- Left half of the shell round a drone's middle body. It keeps air and dust off; frames inside carry the flight loads.
- Datum: x aft from the front spar, y from the centre plane, z up from the floor.
- Body outline: 228 wide, z 213 to 463, tapering to 54 wide at x 660. The nose shell ends at x -176; the right half meets it at y 0.
- It slides on from the side over a 30 mm spar (x 0, z 415) and a 20 mm tube (x 170, z 415). Later a 46 mm bearing cup, with motor leads beside it, slides in along the spar.
- Through the belly at y -39: leg saddles 51 x 8 at x -145 and 260; posts 8 x 12 at x -26 and 145.
- A sprung camera plate, 56 x 48, hangs 2 mm under the belly at x 60, y 0, and must be free to move. Cooling air leaves near x 190.
- Hands need to reach clamps from above and a servo with 84 x 28 ears at x 18, z 338. Flush covers, screwed to tabs under the shell's skin, shut these openings.
- A 22 mm power socket sits at x -148, z 350.
- 40 a year, outdoors.

The shell carries only air load, so I form it from ASA sheet, which stands sunlight, to a 1.2 mm wall. Splitting the body on its centre plane lets each half come off its mould sideways and slide over the spars; the surfaces have 3° of draft for that. The edges at crown and keel are trimmed 0.15 mm short, so the halves never push each other apart.

The router then cuts the openings. A 62 x 50 slot passes the bearing cup and leads, and a 23 mm hole the rear tube. The belly slots are 4 mm larger than saddles and posts, with 3.5 mm corners. Half of a 64 x 56 camera window and half of a 56 x 12 air outlet lie on the centre edge.

For access there are half-openings in the deck, x -157 to 140 and 164 to 331, and a 223 x 76 opening in the side, large enough for the servo. A drilled 22 mm hole takes the power socket.

The model, in build123d:

```python
"""Left pod side."""

import functools
import math
from bisect import bisect
from build123d import *

TRIM = 0.15  # a formed shell is trimmed this far short of its seams
POD = [
    (-960, 12, 258, 278, 271, 2.2, 2.4),
    (-898, 29, 240, 298, 271, 2.2, 2.4),
    (-840, 44, 229, 323, 271, 2.1, 2.6),
    (-770, 59, 222, 354, 271, 2.1, 2.8),
    (-690, 74, 218, 387, 271, 2.1, 3),
    (-610, 87, 216, 414, 271, 2.2, 3),
    (-520, 98, 215, 434, 271, 2.3, 3),
    (-420, 107, 214, 446, 271, 2.4, 3),
    (-310, 112, 213, 452, 271, 2.5, 3),
    (-230, 114, 213, 455, 271, 2.6, 3),
    (-130, 114, 213, 458, 271, 2.6, 3),
    (0, 114, 213, 463, 285, 3, 3.2),
    (160, 112, 213, 462, 305, 3, 3.2),
    (280, 104, 213, 453, 315, 2.8, 3),
    (390, 83, 240, 434, 331, 2.5, 2.5),
    (520, 53, 294, 408, 349, 2.2, 2.2),
    (660, 27, 333, 387, 360, 2, 2),
    (700, 21, 341, 381, 362, 2, 2),
]
CAP_X = -898
SEAM_X = -176
POD_END = 660
CHINE_Z = POD[0][4]
POD_WALL, POD_DRAFT = 1.2, 3
ARMING_AT, ARMING_D = (-148, 350), 22  # x, z of the arming socket in the left side
CAMERA_X, CAMERA_WINDOW = 60, (64, 56)
PAYLOAD_SOCKET_AT, PAYLOAD_SOCKET_D = (-60, 20), 12  # x, y of an M12 socket (IEC 61076-2-101) in the right half's belly; the left half has no hole for it
COVERS = {"Front deck cover": (0, -157, 140, 120), "Rear deck cover": (0, 164, 331, 100), "Left side cover": (-1, -45, 178, 76), "Right side cover": (1, -45, 178, 76)}
SIDE_COVER_Z = 340
COVER_CORNER = 8
SPAR_Z, FLAP_X, HUB_Y = 415, 170, 415
SECTION_HALF, SECTION_GAP = 260, 3
SECTION_IN = HUB_Y - SECTION_HALF
FAIRING_Y = SECTION_IN - SECTION_GAP
FLAP_TUBE = (20, 1.1)
FRAME_Y, FRAME_T = 35, 8
FRAME_OUT, FRAME_MID = FRAME_Y + FRAME_T, FRAME_Y + FRAME_T / 2
CUP_Y = FRAME_OUT + 3
SECTOR_Y = CUP_Y + 6
HUB_T = 8
LINK_Y = SECTOR_Y + HUB_T
SLEEVE_WAY = (62, 50)  # a bearing cup passes it with the motor's leads beside it
REAR_ESC_X = 190
AIR_OUTLET = (56, 12)  # in the belly; a driver reaches the rear speed controller's screws through it
ARCH_X = (-145, 260)
ARCH_Z = 203
SADDLE_L = 51
STRUT_X = (-26, 145)
LUG_T = 8
DOWN = (0, 0, -1)
AFT = (1, 0, 0)


def polar(r, degrees):
    return r * math.cos(math.radians(degrees)), r * math.sin(math.radians(degrees))


def toward(point, axis, x=None):
    """A place at point whose z runs along axis."""
    return Location(Plane(point, x_dir=x, z_dir=axis))


def outboard(s, x, y, z, angle=0, way=1):
    """A place on side s whose z points outboard (way = -1: inboard), and whose x stands at angle above aft."""
    dx, dz = polar(1, angle)
    return toward((x, s * y, z), (0, s * way, 0), (dx, 0, dz))


def spot(place, *point):
    return (place * Pos(*point)).position


def way(place, *direction):
    return spot(place, *direction) - place.position


def drilled(at, along, d, depth):
    return dict(at=tuple(at), along=tuple(along), d=d, depth=depth)


def drill(holes):
    """Cuts these holes in the piece that is being built. A blind thread has its pilot hole under it."""
    cutters = []
    for hole in holes:
        start = Plane(hole["at"], z_dir=hole["along"])
        cutters.append(Solid.make_cylinder(hole["d"] / 2, hole["depth"], start))
        if hole.get("pilot"):
            cutters.append(Solid.make_cylinder((hole["d"] - hole["thread"]) / 2, hole["pilot"], start.offset(hole["depth"])))
    if cutters:
        add(cutters, mode=Mode.SUBTRACT)


def spline(points):
    return Edge.make_spline(list(points), parameters=list(range(len(points))))


def loop(*runs):
    """A closed outline through runs of points: each run is a smooth curve or a single corner, and lines close the gaps."""
    edges = []
    for run, following in zip(runs, [*runs[1:], runs[0]]):
        if len(run) > 1:
            edges.append(spline(run))
        if (Vector(run[-1]) - Vector(following[0])).length > 1e-4:
            edges.append(Edge.make_line(run[-1], following[0]))
    return Wire(edges)


def pod_row(x):
    """The pod's row at x, on curves that pass through the given rows and never overshoot them."""
    rates = [[(v - u) / (b[0] - a[0]) for u, v in zip(a, b)] for a, b in zip(POD, POD[1:])]
    slopes = [rates[0], *([2 * p * q / (p + q) if p * q > 0 else 0 for p, q in zip(a, b)] for a, b in zip(rates, rates[1:])), rates[-1]]
    k = bisect([row[0] for row in POD], x) - 1
    h = POD[k + 1][0] - POD[k][0]
    t = (x - POD[k][0]) / h
    return [(1 + 2 * t) * (1 - t) ** 2 * a + t * (1 - t) ** 2 * h * p + t * t * (3 - 2 * t) * b + t * t * (t - 1) * h * q for a, b, p, q in zip(POD[k], POD[k + 1], slopes[k], slopes[k + 1])]


def pod_point(x, s, face, angle, inset=0.0):
    """A point of the pod, inset inside its outer face, from the chine (angle 0) to crown or keel (90). All four quarters have draft."""
    row, ahead, behind = pod_row(x), pod_row(x - 1), pod_row(x + 1)
    edge = 3 if face > 0 else 2
    wide = row[1] - inset * math.hypot(1, (behind[1] - ahead[1]) / 2)
    high = abs(row[edge] - row[4]) - inset * math.hypot(1, (behind[edge] - ahead[edge]) / 2)
    n, lean = row[5 if face > 0 else 6], math.tan(math.radians(POD_DRAFT))
    c, z = (round(v, 12) for v in polar(1, angle))
    u, v = (k / (c**n + z**n) ** (1 / n) for k in (c, z))
    return Vector(x, s * (wide - lean * high * v) * u, row[4] + face * (high - lean * wide * u) * v)


def pod_quarter(x, s, face, inset=0.0):
    return [pod_point(x, s, face, angle, inset) for angle in range(0, 91, 9)]


def pod_half(x, inset, s=0, face=0):
    """Two curves: side s from crown to keel, or the upper or lower face from chine to chine."""
    if s:
        return [pod_quarter(x, s, 1, inset)[::-1], pod_quarter(x, s, -1, inset)]
    return [pod_quarter(x, -1, face, inset), pod_quarter(x, 1, face, inset)[::-1]]


def backward(runs):
    return [run[::-1] for run in runs[::-1]]


def pod_ring(x, inset):
    return [*pod_half(x, inset, s=1), *backward(pod_half(x, inset, s=-1))]


def pod_stations(x0, x1):
    count = max(round((x1 - x0) / 45), 3)
    return [x0 + (x1 - x0) * k / count for k in range(count + 1)]


def pod_shell(x0, x1, s=0, face=0):
    def trimmed(x, inset):
        (first, second), short = pod_half(x, inset, s, face), Vector(0, s, face) * TRIM
        return [[first[0] + short, *first[1:]], [*second[:-1], second[-1] + short]]

    return [Face(loop(*trimmed(x, 0), *backward(trimmed(x, POD_WALL)))) for x in pod_stations(x0, x1)]


@functools.cache
def pod_body(x0, x1, inset):
    return Solid.make_loft([loop(*pod_ring(x, inset)) for x in pod_stations(x0, x1)])


def on_pod(s, x, z):
    """A place on the pod's side, above the chine; its z points out of the skin."""
    low, high = 0, 90
    for _ in range(30):
        angle = (low + high) / 2
        low, high = (angle, high) if pod_point(x, s, 1, angle).Z < z else (low, angle)
    rising = pod_point(x, s, 1, angle + 1) - pod_point(x, s, 1, angle - 1)
    return toward(pod_point(x, s, 1, angle), (0, s * rising.Z, -s * rising.Y), AFT)


def on_skin(start, direction, x=AFT):
    """Where a ray from inside leaves the pod; z stands square on the skin."""
    body = pod_body(*((CAP_X, SEAM_X) if Vector(start).X < SEAM_X else (SEAM_X, POD_END)), 0)
    at, normal = max(body.find_intersection_points(Axis(start, direction)), key=lambda hit: hit[0].dot(Vector(direction)))
    return toward(at, normal, normal.cross(Vector(x)).cross(normal))


def skin_hole(place, d):
    return drilled(spot(place, 0, 0, 1), way(place, *DOWN), d, 5)


BELLY_SLOTS = [*((x, SADDLE_L + 4, FRAME_T + 4) for x in ARCH_X), *((x, LUG_T + 4, 16) for x in STRUT_X)]  # x, length, width
ROUTER_R = 3.5
ARMING_PLACE = on_pod(-1, *ARMING_AT)
PAYLOAD_SOCKET_PLACE = on_skin((*PAYLOAD_SOCKET_AT, CHINE_Z), DOWN)


def pod_side_holes(s):
    return [skin_hole(ARMING_PLACE, ARMING_D) if s < 0 else skin_hole(PAYLOAD_SOCKET_PLACE, PAYLOAD_SOCKET_D)]


def sleeve_openings():
    """For drive sleeve and flap tube, in side view from the front spar."""
    with BuildSketch() as openings:
        with Locations(((SLEEVE_WAY[0] - SLEEVE_WAY[1]) / 2, 0)):
            SlotOverall(*SLEEVE_WAY)
        with Locations((FLAP_X, 0)):
            Circle(FLAP_TUBE[0] / 2 + 1.5)
    return openings.sketch


def belly_openings(s):
    with BuildSketch() as openings:
        for x, length, width in BELLY_SLOTS:
            with Locations((x, s * FRAME_MID)):
                RectangleRounded(length, width, ROUTER_R)
        with Locations((CAMERA_X, 0)):
            RectangleRounded(*CAMERA_WINDOW, 10)
        with Locations((REAR_ESC_X, 0)):
            SlotOverall(*AIR_OUTLET)
    return openings.sketch


def cover_plane(s):
    """Inside the pod, looking out through the covers of side s."""
    return Plane(outboard(s, 0, LINK_Y, SIDE_COVER_Z)) if s else Plane.XY.offset(SPAR_Z)


def cover_opening(name, gap=0):
    _, x0, x1, width = COVERS[name]
    with BuildSketch() as opening:
        with Locations(((x0 + x1) / 2, 0)):
            RectangleRounded(x1 - x0 - 2 * gap, width - 2 * gap, COVER_CORNER - gap)
    return opening.sketch


s = -1

with BuildPart() as side:
    loft(pod_shell(SEAM_X + TRIM, POD_END, s=s))
    extrude(Plane.XZ * Pos(0, SPAR_Z) * sleeve_openings(), -s * FAIRING_Y, mode=Mode.SUBTRACT)
    with BuildSketch(Plane.XY.offset(ARCH_Z)):
        add(belly_openings(s))
    extrude(amount=20, mode=Mode.SUBTRACT)
    for name, (hand, *_) in COVERS.items():
        if hand != -s:
            extrude(cover_plane(hand) * cover_opening(name), FAIRING_Y, mode=Mode.SUBTRACT)
    drill(pod_side_holes(s))

result = side.part
```
